An induction motor inside a vacuum pump runs from a three-phase supply of 56 V, 7 A and up to 810 Hz, and needs a stationary magnetic path for its two-pole field. The part stands in a 76 mm bore of an aluminium housing, on a ledge of 72 mm bore that serves as datum, with a keeper ring of 72 mm bore starting 30.3 mm above; a 34 mm cage, 30 mm long, turns inside it from the same level and may shift 0.1 mm sideways. Copper end turns fill the space between 37 and 60 mm diameter beyond each end, purge gas has to get past the outside, the side of the leads must be recognisable, and the housing must still grip at 80 °C bakeout; production is 1,000 a year.

At 810 Hz eddy currents decide the sheet. The core is a stack of stamped 0.2 mm laminations; 0.35 mm sheet would have (0.35/0.2)² = 3 times the eddy loss. The stack is 30 mm high, like the cage.

- **Bore:** 34.6 mm leaves a 0.3 mm air gap, of which 0.2 mm remains when the cage shifts.
- **Slots:** twelve, each about 62 mm² with a 2 mm mouth. They widen outward, so the teeth between them stay nearly parallel at 4.0 to 4.3 mm.
- **Yoke:** in a two-pole field half of each pole's flux passes through it. Its 11 mm carry 17.3 / 11 = 1.6 times the gap's flux density.
- **Outside:** 76.1 mm, shrunk in 0.1 mm tight. Warming from 20 to 80 °C costs 76 × 11e-6 × 60 = 0.05 mm of that.
- **Notch:** a half-round of 5 mm radius reaches 3 mm inside the ledge, so gas can pass, and it marks the side of the leads. It leaves 6 mm of yoke there.

The model, in CadQuery:

```python
"""Motor core."""

import cadquery as cq

CORE_FIT = 0.1
CORE_D = 76
CORE_L = 30
CORE_SLOTS = 12
CORE_NOTCH = 5
COIL_IN = 37
CAGE_D = 34
AIR_GAP = 0.3


def motor_slots():
    slot = (
        cq.Workplane("XY")
        .polyline([(0, -3), (8, -5), (8, 5), (0, 3)])
        .close()
        .extrude(CORE_L)
        .edges("|Z")
        .fillet(1.5)
        .val()
    )
    return (
        cq.Workplane("XY")
        .polarArray(COIL_IN / 2 + 0.5, 0, 360, CORE_SLOTS)
        .eachpoint(lambda loc: slot.moved(loc), True)
    )


stock = 0

slots = motor_slots()
core = (
    cq.Workplane("XY")
    .circle((CORE_D + CORE_FIT) / 2 + stock)
    .circle(CAGE_D / 2 + AIR_GAP)
    .extrude(CORE_L)
    .cut(slots)
    .polarArray(COIL_IN / 2, 0, 360, CORE_SLOTS)
    .rect(4, 2)
    .cutBlind(CORE_L)
    .pushPoints([(0, CORE_D / 2)])
    .circle(CORE_NOTCH)
    .cutBlind(CORE_L)
)

result = core
```
